- Job: the visible, mirror-bright body of a table lamp with a glass ball on top. Indoors, often touched. 150 a year.
- Datum: centre of the lower end. Bearings run anticlockwise from above; 90° is the rear.
- Top: a 304 stainless cup with a rim 101.6 mm across and a spigot 98.2 × 2 mm. The rim's underside is at 287 mm. The joint must not show.
- Foot: a steel weight, 97.5 × 30 mm, flush with the lower end, drawn against the rear wall by M4 screws at 7 and 23 mm.
- Cord: a grommet for an 11 mm hole, at the rear, 39 mm up.
- Two M5 studs carry glass beads, at −76°, 222 mm up and −22°, 67 mm up. Each has a 10 mm flange outside and a 10 mm washer inside.
- Loads: 140 N of pull along the axis when lifted; on each bead 50 N outward, or 100 N down at 13.5 mm from the wall.

Rolled sheet would need a seam welded and dressed down the whole mirror face. I take stock 304 stainless tube instead, 101.6 × 1.5 mm. It welds to the cup and is polished with it afterwards, so no plating is needed.

Its 98.6 mm bore leaves 0.2 mm a side round the spigot and 1.1 mm in all round the weight. Lifting is no concern: 140 N over 472 mm² is 0.3 MPa.

The tube is sawn and faced to 287 mm. All five holes are drilled square to the wall in a jig: 5.5 mm for the studs, 11 mm for the grommet and 4.5 mm for the M4 screws. Those last have 0.25 mm a side, which lets the weight be set flush with the tube's end. The outer lower edge is rounded by 0.5 mm, as the body is often touched.

The part in FreeCAD (millimetres):

```python
"""Column."""

import FreeCAD as App
import Part
from FreeCAD import Vector

TOP = 290
COLUMN_D, COLUMN_EDGE = 101.6, 0.5
COLUMN_WALL = 1.5
PAD_T = 1  # felt pad under the tube; TOP, GROMMET_Z and the beads' heights are measured from its underside
COLUMN_R = COLUMN_D / 2
BORE_R = COLUMN_R - COLUMN_WALL
REAR = 90  # bearing of the cord's entry and the ballast's screws
COLUMN_BEADS = [(-76, 223), (-22, 68)]  # bearing, height
STUD_HOLE = 5.5
RIM_T = 2
COLUMN_H = TOP - RIM_T - PAD_T
BALLAST_SCREWS_AT = (7, 23)
SCREW_HOLE = 4.5
GROMMET_Z = 40
GROMMET_HOLE = 11


def on_wall(bearing, height, radius):
    """A place on the column whose z axis points outward."""
    turn = App.Placement(Vector(0, 0, 0), App.Rotation(Vector(0, 0, 1), bearing))
    return turn * App.Placement(Vector(radius, 0, height), App.Rotation(Vector(0, 1, 0), 90))


def column_holes():
    return [*[(*at, STUD_HOLE) for at in COLUMN_BEADS], (REAR, GROMMET_Z, GROMMET_HOLE),
            *[(REAR, PAD_T + height, SCREW_HOLE) for height in BALLAST_SCREWS_AT]]


column = Part.makeCylinder(COLUMN_R, COLUMN_H)
bottom_edge = [e for e in column.Edges if e.CenterOfMass.z < COLUMN_EDGE]
column = column.makeFillet(COLUMN_EDGE, bottom_edge)
column = column.cut(Part.makeCylinder(BORE_R, COLUMN_H))
for bearing, height, d in column_holes():
    hole = Part.makeCylinder(d / 2, 3 * COLUMN_WALL)
    hole.Placement = on_wall(bearing, height - PAD_T, BORE_R - COLUMN_WALL)
    column = column.cut(hole)

result = column
Part.show(result)
```
